Design the housing that joins a drone's motor to its arm and shelters the speed controller. Origin where rotor and arm axes cross; x outward, z up.

- Arm: a 36 mm carbon-fibre tube ending at x = -50, with a 4.1 mm hole underneath at x = -70. A separate cap clamps it from above, with M3 clearance holes at x = -75 and -59, y = ±24, and lugs from z = 0.5 up.
- Motor post: stands on z = 8, with a 28 mm pilot and four M3 threads on a 37 mm circle, at 45° to the arm. The bell, 88 mm across, spins above z = 10.
- Bottom cover at z = -17: four M3 on a 78 mm circle, also at 45° to the arm.
- Controller on the cover: 56 × 38 × 13 mm, centred at x = 7. Its cable boot stands 19.5 mm high at x = -21 to -14, y = ±7, and its motor plug 19 mm high at x = -8 to 0, y = 20 to 38.
- Cable bush: 19 mm seat on z = -3.5. Motor-lead grommet: 12 mm, at y = -29.
- Lamp underneath: two M3 at x = -41.5, y = ±17.

Loads: 150 N lift, 5 N·m torque. Rain and pesticide. 1,600 a year.

One piece has to be motor mount, arm clamp and electronics box, with the rotor's axis square to the arm. At 1,600 a year a die-casting tool is hard to repay, so it is milled from 6061. It is then anodised: bare, it would corrode in rain and pesticide, and soonest where it grips the carbon tube.

The body is a round box 88 mm across, as wide as the bell above it. The wall is 3 mm and the deck 4.5 mm. That leaves 20.5 mm of height inside, 1 mm more than the controller's boot needs. The heads of the post's screws hang 3 mm into it, beside boot and plug and 4.5 mm above the controller's body. Four bosses along the wall take the cover screws.

A 56 mm wide neck leads to a half-round saddle, 32 mm long, under the tube. Its lugs stop 0.5 mm below the tube's axis, so with the cap on there is a 1 mm gap to draw shut. Notches part each side into one lug per screw. A flat keel underneath holds an M4 screw that enters the tube's hole and sets the pod upright.

The cable bore runs through the solid neck, and a shallow groove underneath brings in the lamp's lead.

CAD program (CadQuery, mm):

```python
"""Pod housing."""

import math
import cadquery as cq

TUBE_D = 36
M3 = 3
M4 = 4
M3_CLEAR = 3.4
LEAD_IN = 0.5
POD_D, POD_Z, POD_DECK, POD_WALL, POD_EDGE = 88, (-17, 8), 4.5, 3, 1.2
NECK_W, NECK_X, NECK_BLEND = 56, -50, 14
SADDLE_X = -82
SADDLE_D = 41
SADDLE_GAP = 0.5
SADDLE_LUG = 8
SADDLE_SCREWS = [(x, y) for x in (-75, -59) for y in (-24, 24)]
SADDLE_NOTCH_X, SADDLE_NOTCH_Y, SADDLE_NOTCH_W = -67, 23.5, 5
KEEL_W = 10
KEEL_Z = -22.5
POD_PIN_X = -70
POCKET_X = -29
COVER_PCD = 78
COVER_BOSS = 9
CABLE_BORE = 19
CABLE_BORE_Z = -3.5
POD_TAP = 7
POD_LAMP_X = -41.5
POD_LAMP_SCREWS, LAMP_GROOVE = [(POD_LAMP_X, y) for y in (-17, 17)], (4.5, 3)
PHASE_R = 29
PHASE_HOLE = 12
POST_PILOT = 28
POST_PCD = 37


def polar(radius, degrees):
    return radius * math.cos(math.radians(degrees)), radius * math.sin(math.radians(degrees))


def bolt_circle(diameter):
    return [polar(diameter / 2, angle) for angle in (45, 135, 225, 315)]


def both_sides(half):
    return [*half, *[(-x, y) for x, y in reversed(half) if x]]


def saddle(lug):
    """Half of the tube clamp with its two lugs, below the arm's axis."""
    length = NECK_X - SADDLE_X
    plane = cq.Workplane("YZ", origin=(SADDLE_X, 0, 0))
    body = (
        plane.circle(SADDLE_D / 2).extrude(length)
        .union(plane.rect(NECK_W, 2 * (SADDLE_GAP + lug)).extrude(length))
        .edges("|X")
        .filter(lambda e: abs(e.Center().y) < SADDLE_D / 2 - 0.01)
        .fillet(4.5)
    )
    # a flat keel for the screw that clocks the pod
    tangent = math.atan2(KEEL_Z, KEEL_W / 2) + math.acos(SADDLE_D / 2 / math.hypot(KEEL_Z, KEEL_W / 2))
    keel = both_sides([(KEEL_W / 2, KEEL_Z), polar(SADDLE_D / 2, math.floor(math.degrees(tangent)))])
    body = body.union(plane.polyline(keel).close().extrude(length))
    return body.intersect(plane.center(0, -(SADDLE_GAP + 15)).rect(2 * NECK_W, 30).extrude(length))


def saddle_notches():
    """They part each side of the clamp into one lug for each screw."""
    return (
        cq.Workplane("XY")
        .pushPoints([(SADDLE_NOTCH_X, side * NECK_W / 2) for side in (1, -1)])
        .slot2D(NECK_W - 2 * SADDLE_NOTCH_Y + SADDLE_NOTCH_W, SADDLE_NOTCH_W, 90)
        .extrude(SADDLE_D, both=True)
    )


base = cq.Workplane("XY", origin=(0, 0, POD_Z[0]))
height = POD_Z[1] - POD_Z[0]

pod = (
    base.circle(POD_D / 2).extrude(height)
    .union(base.center(NECK_X / 2, 0).rect(-NECK_X, NECK_W).extrude(height))
    .edges("|Z")
    .filter(lambda e: NECK_X + 0.01 < e.Center().x < -0.01)
    .fillet(NECK_BLEND)
    .faces(">Z")
    .edges("not <X")
    .chamfer(POD_EDGE)
)
pod = pod.union(saddle(SADDLE_LUG)).cut(saddle_notches())
pod = pod.cut(cq.Workplane("YZ", origin=(SADDLE_X, 0, 0)).circle(TUBE_D / 2).extrude(NECK_X - SADDLE_X))

# room for the speed controller
pocket = (
    base.circle(POD_D / 2 - POD_WALL).extrude(height - POD_DECK)
    .cut(base.center(POCKET_X - POD_D / 2, 0).rect(POD_D, POD_D).extrude(height))
    .cut(base.pushPoints(bolt_circle(COVER_PCD)).circle(COVER_BOSS / 2).extrude(height))
    .edges("|Z")
    .filter(
        lambda e: abs(e.Center().y) > 1
        and (
            abs(e.Center().x - POCKET_X) < 0.01
            or math.hypot(e.Center().x, e.Center().y) > POD_D / 2 - POD_WALL - 0.01
        )
    )
    .fillet(4.5)
)
pod = pod.cut(pocket)
pod = pod.cut(
    cq.Workplane("YZ", origin=(NECK_X, 0, 0))
    .center(0, CABLE_BORE_Z)
    .circle(CABLE_BORE / 2)
    .extrude(POCKET_X - NECK_X + LEAD_IN)
)

pod = pod.cut(base.pushPoints(bolt_circle(COVER_PCD) + POD_LAMP_SCREWS).circle(M3 / 2).extrude(POD_TAP))

# way for the lamp's lead
pod = pod.cut(
    base.center(POCKET_X, 0)
    .slot2D(2 * (POCKET_X - POD_LAMP_X) + LAMP_GROOVE[0], LAMP_GROOVE[0])
    .extrude(LAMP_GROOVE[1])
)

pod = (
    pod.copyWorkplane(cq.Workplane("XY", origin=(0, 0, POD_Z[1])))
    .pushPoints([(0, 0)])
    .hole(POST_PILOT)
    .pushPoints([(0, -PHASE_R)])
    .hole(PHASE_HOLE)
    .pushPoints(bolt_circle(POST_PCD))
    .hole(M3_CLEAR)
    .pushPoints(SADDLE_SCREWS)
    .hole(M3)
    .pushPoints([(POD_PIN_X, 0)])
    .hole(M4)
)

result = pod
```
